- Guides the top of the shaft that turns a ball valve, and limits how far this shaft can rise.
- Datum: a flat face, 30 mm across, in the roof of an aluminium housing. A 24.00 mm hole runs 6 mm up from it.
- The steel shaft is 19.95 mm thick. It enters from below and carries a rubber ring, 21 mm outside, that must pass unharmed.
- A steel cam turns with the shaft. Its flat top, 24 to 29 mm across, lies 6.5 mm below the datum. The shaft may rise by 0.3 mm.
- At the end of each opening the cam presses sideways on a stop with up to 4.4 kN, 9.5 mm below the datum, and stays there. The shaft's other bearing is 86 mm below the datum.
- Upward pushes are light.
- A quarter turn and back, 60 times a day for ten years, greased once.
- 3,000 a year.

The side load decides the material. Taking levers from the lower bearing, the bush carries 4.4 kN × 76.5 / 86.8 = 3.9 kN. Over 20 x 9.8 mm of plain bore that is 20 MPa, held for as long as the valve is open. Acetal would creep, so I turn the bush from phosphor bronze.

- **Flange:** 28 mm across and 6.2 mm thick. It fills the space above the cam except for the 0.3 mm of play, so no separate thrust washer is needed there.
- **Sleeve:** 24.04 mm outside, a press fit of 0.04 mm, with a 0.5 mm chamfer to start it. At 5.7 mm long it ends 0.3 mm short of the hole's end, so the flange seats first.
- **Bore:** 20.05 mm. Pressing in closes it by at most 0.04 mm, which leaves at least 0.06 mm for the shaft to run in.
- **Lead-in:** the lower mouth opens to 21.15 mm at 15° a side. The 21 mm rubber ring enters freely and is squeezed gradually.

CAD program (OpenSCAD, mm):

```openscad
// Upper bush.

$fn = 96;

PLAY = 0.1;  // half widens the bore, half comes off the shaft
UPPER_D = 20;
UPPER_LEAD = [0.55, 15];  // a side, degrees: ISO 3601-2 lead-in for the shaft's rubber ring, edges brushed round
CAM_Z = 21.5;
CAM_T = 14;
CEILING = 42;
BUSH_D = 24;
BUSH_H = 6;
WASHER_D = 28;
BUSH_TIGHT = 0.04;
END_PLAY = 0.3;
CHAMFER = 0.5;

flange = CEILING - CAM_Z - CAM_T - END_PLAY;  // the flange is the inner thrust washer
bore_r = (UPPER_D + PLAY / 2) / 2;
bush_r = (BUSH_D + BUSH_TIGHT) / 2;
top = BUSH_H - 0.3;

rotate_extrude()
    polygon([
        [bore_r + UPPER_LEAD[0], -flange],
        [WASHER_D / 2, -flange],
        [WASHER_D / 2, 0],
        [bush_r, 0],
        [bush_r, top - CHAMFER],
        [bush_r - CHAMFER, top],
        [bore_r, top],
        [bore_r, -flange + UPPER_LEAD[0] / tan(UPPER_LEAD[1])]
    ]);
```
